- The moving lever of an overcurrent trip. A magnet lifts it and its tip trips the breaker.
- Datum: the pivot pin's axis, 6 across, between frame walls 100 apart. Distances run forward.
- It carries a block of core sheets 87 wide and 10 thick, from 24 to 66, which takes the flux. A second lever, 38 wide, shares the pin.
- It swings up 3.6°. A spring above a rod at 60 resists with 195 N.
- A setting spring, 10 across, passes through it at 125.
- At 152.5 it holds an upright M4 striking screw, which meets about 60 N.
- The underside of the tab that the screw lifts starts 3 above pin level at 164 and climbs toward the pin at 30°. Only the screw may touch it.
- 1800 a year.

The sheets carry the flux, so the armature only has to hold them and reach the tab. It is a fork, cut by laser from 10 mm S235, the sheets' own thickness, so both faces lie flush. Two arms 6 wide flank the block, an 8 mm bar closes the front, and the block is welded in.

The fork is 99.4 wide and so guides itself between the frame walls. Its rear legs stand 71 apart, which clears the second lever.

A tongue 24 wide runs forward, with a 13 mm hole for the setting spring. At its root 60 N causes only about 12 MPa, so it narrows to 12 at the tip to save moving mass.

At full thickness the tip, 157 out, would lie 2 under the tab and strike before the screw. The last 16 are milled down to 4.5 thick, which opens that gap to 7.5. The part is blackened.

The part in CadQuery (millimetres):

```python
"""Armature. A fork round the stack that carries the flux."""

import math
import cadquery as cq

ARMATURE = (425, 160)
ARMATURE_T = 10
ARMATURE_TIP = 268
MAGNET_Y = (361, 397)
MAGNET_W = 100
ARMATURE_STACK_W, ARMATURE_STACK_Y, ARMATURE_BAR = 87, (MAGNET_Y[0] - 2, MAGNET_Y[1] + 4), 8  # the sheets in the armature's fork, and the fork's cross bar ahead of them
ARMATURE_NOSE = (16, 4.5)
SETTING_Y = 300
STRIKER_Y = ARMATURE_TIP + 4.5


tip, (front, rear), half = ARMATURE_TIP - ARMATURE[0], (y - ARMATURE[0] for y in ARMATURE_STACK_Y), MAGNET_W / 2 - 0.3
bar, seat, shoulder = front - ARMATURE_BAR, ARMATURE_STACK_W / 2 + 0.1, rear + 1
# corners (x, y) or (x, y, radius)
side = [(6, tip), (11, SETTING_Y - 8 - ARMATURE[0], 20), (12, bar, 5), (half, bar, 2), (half, 8, 2), (half - 14, 8, 2), (half - 14, shoulder, 2), (seat, shoulder, 1), (seat, front)]
points = [corner[:2] for corner in side]

armature = (
    cq.Workplane("XY")
    .polyline([*points, *((-x, y) for x, y in points[::-1])])
    .close()
    .extrude(ARMATURE_T / 2, both=True)
)
for x, y, radius in (corner for corner in side if len(corner) == 3):
    armature = (
        armature.edges("|Z")
        .filter(lambda e: math.hypot(abs(e.Center().x) - x, e.Center().y - y) < 0.01)
        .fillet(radius)
    )

setting_hole = cq.Workplane("XY").center(0, SETTING_Y - ARMATURE[0]).circle(13 / 2).extrude(ARMATURE_T, both=True)  # the setting spring passes
striker_hole = cq.Workplane("XY").center(0, STRIKER_Y - ARMATURE[0]).circle(4 / 2).extrude(ARMATURE_T, both=True)
nose_z = ARMATURE_NOSE[1] - ARMATURE_T / 2
nose = (
    cq.Workplane("XY")
    .box(24, ARMATURE_NOSE[0], ARMATURE_T - nose_z, centered=(True, False, False))
    .translate((0, tip, nose_z))
)
pivot = cq.Workplane("YZ").circle(6 / 2).extrude(MAGNET_W, both=True)

armature = armature.cut(setting_hole).cut(striker_hole).cut(nose).cut(pivot)

result = armature
```
